A micrometer head has to be held beside a sliding plate, so that its spindle presses on a second plate behind. Take the sliding plate's front face and left edge as datum: the spindle's axis runs 25.4 mm behind that face, square to the edge, and the micrometer's shoulder stands 52.5 mm out. Its stem is 12 mm across and 34 mm long. The sliding plate offers a recess 22.1 mm wide, 16.2 mm long and 5 mm deep, with two M3 threads 13.4 mm apart, 8 mm in from the edge; the spindle's axis runs midway between them. The rear plate's front lies 20.4 mm behind the datum face, and the plate comes up to 8 mm past the edge. A third plate slides 0.4 mm in front of the datum face, so no screw head may stand proud of it. Springs load the spindle with 28 N. Ten are needed a year.

The bracket has to step back 25.4 mm without touching the rear plate. A 5 mm tongue fills the recess, a 10 mm arm leads outward, and the clamping head starts 23 mm from the edge. This leaves 15 mm between the head and the rear plate's edge at its closest.

The head is 28 mm long, reamed to 12 mm for the stem, and slit 1 mm wide at the back. One M3 screw pinches it, so the stem is gripped evenly and isn't marked by a set screw. At the tongue's root, 28 N x 22.9 mm on a section 22 x 5 mm gives 7 MPa. Milled 6061 keeps the bore parallel to the tongue, and at ten a year it needs no tooling.

The model, in build123d:

```python
"""Fine bracket: z runs outward from the sliding plate's left edge, along the spindle, and y back from its front face."""

import math
from collections import namedtuple
from build123d import *

X = (1, 0, 0)
Y = (0, 1, 0)
NX = (-1, 0, 0)
NZ = (0, 0, -1)
PITCH = {2: 0.4, 2.5: 0.45, 3: 0.5, 4: 0.7, 5: 0.8, 6: 1.0}
CLEAR = {2: 2.4, 2.5: 2.9, 3: 3.4, 4: 4.5, 5: 5.5, 6: 6.6, 8: 9}
CBORE = {2: 4.5, 3: 6, 4: 8}
DRILL_POINT = 0.3  # of the diameter, for 118 degrees
LEAD_IN = 0.4  # chamfer at each seat and spigot
Holes = namedtuple("Holes", "at along d depth kind")
Pocket = namedtuple("Pocket", "x y z r open")


def about(size, middle=0):
    return (middle - size / 2, middle + size / 2)


def grid(xs, ys, zs):
    return [(x, y, z) for x in xs for y in ys for z in zs]


def tap_drill_depth(holes):
    return holes.depth + 3 * PITCH[holes.d]


STAGE_H = 108
STAGE_T = 10
SADDLE_T = 12
WAY_H = 8
WAY_GAP = 0.4
WAY_ROOM = WAY_H + WAY_GAP
MIC_STEM_D = 12
HOLDER_W, HOLDER_HEAD, HOLDER_BACK, PINCH_OFF = 22, 28, 13.5, 9.2
TONGUE_L, TONGUE_T, TONGUE_R, TONGUE_SCREWS = 16, 5, 3.5, (-6.7, 6.7)
FINE_HOLDER_L, FINE_HOLDER_OFF = 51, SADDLE_T + WAY_ROOM + STAGE_T / 2
PLATE_SCREWS = (-46.5, 46.5)


def block(x, y, z, mode=Mode.ADD):
    with Locations((sum(x) / 2, sum(y) / 2, sum(z) / 2)):
        Box(x[1] - x[0], y[1] - y[0], z[1] - z[0], mode=mode)


def rods(points, along, d, length, mode=Mode.ADD):
    with Locations(*[Plane(p, z_dir=along) for p in points]):
        Cylinder(d / 2, length, align=(Align.CENTER, Align.CENTER, Align.MIN), mode=mode)


def lead_in(points, along, d):
    with Locations(*[Plane(p, z_dir=along) for p in points]):
        Cone(d / 2 + LEAD_IN, d / 2, LEAD_IN, align=(Align.CENTER, Align.CENTER, Align.MIN), mode=Mode.SUBTRACT)


def drill(*patterns):
    for h in patterns:
        rods(h.at, h.along, h.d, h.depth, Mode.SUBTRACT)
        if h.kind in ("ream", "seat", "bore"):
            lead_in(h.at, h.along, h.d)
        if h.kind == "tap":
            rods(h.at, h.along, h.d - PITCH[h.d], tap_drill_depth(h), Mode.SUBTRACT)
        if h.kind in ("pointed", "seat"):
            with Locations(*[Plane(p, z_dir=h.along).offset(h.depth) for p in h.at]):
                Cone(h.d / 2, 0, DRILL_POINT * h.d, align=(Align.CENTER, Align.CENTER, Align.MIN), mode=Mode.SUBTRACT)


def sink(*pockets):
    for p in pockets:
        room = Solid.make_box(*(b - a for a, b in (p.x, p.y, p.z)), Plane((p.x[0], p.y[0], p.z[0])))
        add(room.fillet(p.r, room.edges().filter_by(Axis((0, 0, 0), p.open))) if p.r else room, mode=Mode.SUBTRACT)


def outline(plane, points):
    """A sketch through corners (u, v), or (u, v, radius) where they are rounded."""
    with BuildSketch() as sketch:
        with BuildLine():
            Polyline(*[p[:2] for p in points], close=True)
        make_face()
        for radius in {p[2] for p in points if len(p) > 2}:
            spots = [p for p in points if p[2:] == (radius,)]
            fillet([v for v in sketch.vertices() if any(math.dist(p[:2], (v.X, v.Y)) < 1e-6 for p in spots)], radius)
    return plane * sketch.sketch


def prism(plane, points, length, mode=Mode.ADD):
    extrude(outline(plane, points), length, dir=plane.z_dir, mode=mode)


SLIT_W = 1
HOLDER_FACE = [(-HOLDER_W / 2, -TONGUE_L, TONGUE_R), (HOLDER_W / 2, -TONGUE_L, TONGUE_R)]


def holder_steps(length, offset):
    return [Pocket(about(HOLDER_W + 16), (STAGE_T, offset + HOLDER_BACK), (-TONGUE_L - 8, length - HOLDER_HEAD), 0, Y),
            Pocket(about(HOLDER_W + 16), (TONGUE_T, STAGE_T), (-TONGUE_L - 8, 0), 0, Y)]


def holder_holes(length, offset, plate_screw):
    screws, pinch = grid(TONGUE_SCREWS, (0,), (-TONGUE_L / 2,)), [(HOLDER_W / 2, offset + PINCH_OFF, length - HOLDER_HEAD / 2)]
    return [Holes(screws, Y, CLEAR[3], TONGUE_T, "through"), Holes(screws, Y, CBORE[3], 3, "flat"),
            *[Holes([(0, 0, PLATE_SCREWS[1] - STAGE_H / 2)], Y, CLEAR[4], TONGUE_T, "through")] * plate_screw,
            Holes([(0, offset, length)], NZ, MIC_STEM_D, HOLDER_HEAD, "ream"),
            Holes(pinch, NX, CBORE[3], 3.2, "flat"), Holes(pinch, NX, CLEAR[3], HOLDER_W / 2, "blind"),
            Holes([(-HOLDER_W / 2, y, z) for _, y, z in pinch], X, 3, (HOLDER_W - SLIT_W) / 2, "tap through")]


length = FINE_HOLDER_L
offset = FINE_HOLDER_OFF
plate_screw = False

with BuildPart() as p:
    prism(Plane.XZ.offset(-offset - HOLDER_BACK), [*HOLDER_FACE, (HOLDER_W / 2, length), (-HOLDER_W / 2, length)], offset + HOLDER_BACK)
    sink(*holder_steps(length, offset))
    drill(*holder_holes(length, offset, plate_screw))
    block(about(SLIT_W), (offset, offset + HOLDER_BACK), (length - HOLDER_HEAD, length), Mode.SUBTRACT)

result = p.part
```
